A lifting deck slides on four upright 20 mm rods. If its limit sensor fails, something on each rod must stop it going down, without the rod itself taking the blow.

Measure up from the rod's seat, a 32 mm spot face in the base plate. At the deck's lowest working height the underside of its ball bush, a flange 54 mm across, is at 63.5 mm. The deck must come to rest 2 mm below that. The middle of the bush's end is a wiper and a plastic ball cage, out to about 28 mm; only the metal round them may be struck. Four M5 cap screws hang their 8.5 mm heads below the flange, on a 43 mm circle. In the worst case the motor pulls down with 5 kN on top of a 2.2 kN load, shared by four rods: 1.8 kN each. The place is dry and closed in. Make 600 a year.

A tube round the rod passes the blow straight from the bush to the base plate, provided that it meets the bush's steel. Its length follows from the stop height: 63.5 − 2 = 61.5 mm.

The outside is 31 mm, which stands inside the 32 mm spot face with 0.5 mm all round. The section is π/4 × (31² − 20.25²) = 433 mm², so 1.8 kN gives 4 MPa. Aluminium 6061 is ample, and turns quickly: turn 32 mm bar down to 31 mm, drill it, bore out the top, part off, face.

A plain 28 mm sleeve would miss the steel: all of its end would land on the wiper and the ball cage, and a blow would crush them. So the outside is 31 mm, and the top is bored out to 29 mm, 2 mm deep, so that only a 1 mm rim strikes, outside the wiper. The rim's 94 mm² takes 19 MPa, which 6061 bears easily. The sleeve still has 1.7 mm to the screw heads. It must go on with its bored end up.

The bore is 20.25 mm. The 0.12 mm gap round the rod takes retaining compound, which only keeps the sleeve from riding up with the bush; it carries none of the stop load.

The part in build123d (millimetres):

```python
"""Stop sleeve."""

import math
from functools import cache
from build123d import *

POCKET_TOP = 319
FRAME_TOP = 238
OVERRUN = 2
BASE_T = 10
SPOT_FACE = (32, 0.5)
BASE_TOP = FRAME_TOP + BASE_T
ROD_SEAT = BASE_TOP - SPOT_FACE[1]
GUIDE_D = 20
STOP_BORE = GUIDE_D + 0.25
STOP_D, STOP_RELIEF = 31, (29, 2)  # the relief's diameter and depth: it clears the bush's wiper and ball cage
CUT = Mode.SUBTRACT
WAY = {"x": Vector(1, 0, 0), "y": Vector(0, 1, 0), "z": Vector(0, 0, 1)}


def on(axis, level):
    """The sketch plane square to an axis. Its points are (y, z) on x, (x, z) on y and (x, y) on z."""
    return {"x": Plane.YZ.offset(level), "y": Plane.XZ.offset(-level), "z": Plane.XY.offset(level)}[axis]


def push(sketch, axis, a, b, mode=Mode.ADD):
    extrude(on(axis, a) * sketch, amount=abs(b - a), dir=WAY[axis] * math.copysign(1, b - a), mode=mode)


def pins(axis, points, d, a, b, mode=Mode.ADD):
    with BuildSketch() as circles:
        with Locations(*points):
            Circle(d / 2)
    push(circles.sketch, axis, a, b, mode)


def steps(*rows, mode=Mode.ADD):
    """Round steps (diameter, from, to) on the z axis."""
    for d, a, b in rows:
        pins("z", [(0, 0)], d, a, b, mode)


@cache
def make_stop_sleeve():
    """The lower hard stop, bonded round a guide rod with retaining compound. Only the rim of its top strikes the bush, on the steel."""
    top = POCKET_TOP - 8 - OVERRUN - ROD_SEAT
    with BuildPart() as sleeve:
        steps((STOP_D, 0, top))
        steps((STOP_BORE, 0, top), (STOP_RELIEF[0], top - STOP_RELIEF[1], top), mode=CUT)
    return sleeve.part


result = make_stop_sleeve()
```
